- Closes the side of an open box in which a combat robot carries off an opponent of up to 45 kg, which may still be thrashing.
- Fixed to the outer faces of two pine rails. Heights are from the underside of the box floor: the lower rail is 9 to 37 mm up, the upper one 182 to 210 mm.
- The floor's edge is flush with the rails and should be covered.
- Lengths are from the front of the box: the rails end at 677 mm, where the rear wall closes the corner. A wooden stile fills the gap between the rails from 0 to 70 mm.
- Screws in the rails at 29 mm from the front must stay reachable.
- The robot is at its weight limit, so every 100 g counts.
- One for each side, 2 in all; the same piece should fit both.

What hits this wall is a kicking machine, so it should give and spring back. Polycarbonate does that where acrylic would crack. At 3 mm a sheet weighs about 0.44 kg; the same sheet in 3 mm aluminium would weigh about 1 kg and stay dented.

I rout it as a plain rectangle, 619 × 196 mm. It starts 58 mm from the front, which leaves the front rail screws free and still laps 12 mm over the stile. It ends with the rails at 677 mm. The bottom edge covers the floor's edge, except for the 46 mm of it ahead of the sheet, and the top reaches halfway up the upper rail.

Those bare 46 mm miss the brief: the floor starts 12 mm from the front, the sheet at 58 mm. The sheet must get a tongue forward along its foot, 46 mm long and 12 mm high. That covers the 9 mm edge of the floor, stays clear of the lower rail's front screw, which sits 23 mm up, and adds about 2 g. The sheet still fits either side.

Eight 4 mm holes take 3.5 mm screws, four into each rail at 160 mm pitch. The clearance lets the plastic move a little under the heads. They are plain through holes without countersinks, so the same sheet fits either side.

The model, in CadQuery:

```python
"""Side wall, lying flat.

x runs back from its front edge, which is 58 mm from the front of the box, and y runs up from the underside of the box floor.
The heights among the sizes below are from the ground, 30 mm under the box floor.
"""

import cadquery as cq

CLEAR = {3.5: 4.0, 4: 4.5, 4.2: 4.5, 5: 5.5, 6: 6.6, 8: 9.0}
BASE_Z = 30
BOX_L, BOX_TOP, WALL_T = 680, 240, 3
RAIL_H = 28
FLOOR_T = 9
FLOOR_Z = BASE_Z + FLOOR_T
RAIL_L = BOX_L - WALL_T
TOP_RAIL_Z, LOW_RAIL_Z = BOX_TOP - RAIL_H / 2, FLOOR_Z + RAIL_H / 2
SIDE_WALL_Y = 58

SIDE_WALL_H = TOP_RAIL_Z - BASE_Z
SIDE_WALL_SCREWS = [
    (RAIL_L / 2 + y - SIDE_WALL_Y, z - BASE_Z)
    for y in (-240, -80, 80, 240)
    for z in (LOW_RAIL_Z, TOP_RAIL_Z - 7)
]

wall = (
    cq.Workplane("XY")
    .box(RAIL_L - SIDE_WALL_Y, SIDE_WALL_H, WALL_T, centered=False)
    .faces(">Z")
    .workplane(origin=(0, 0, 0))
    .pushPoints(SIDE_WALL_SCREWS)
    .hole(CLEAR[3.5])
)

result = wall
```
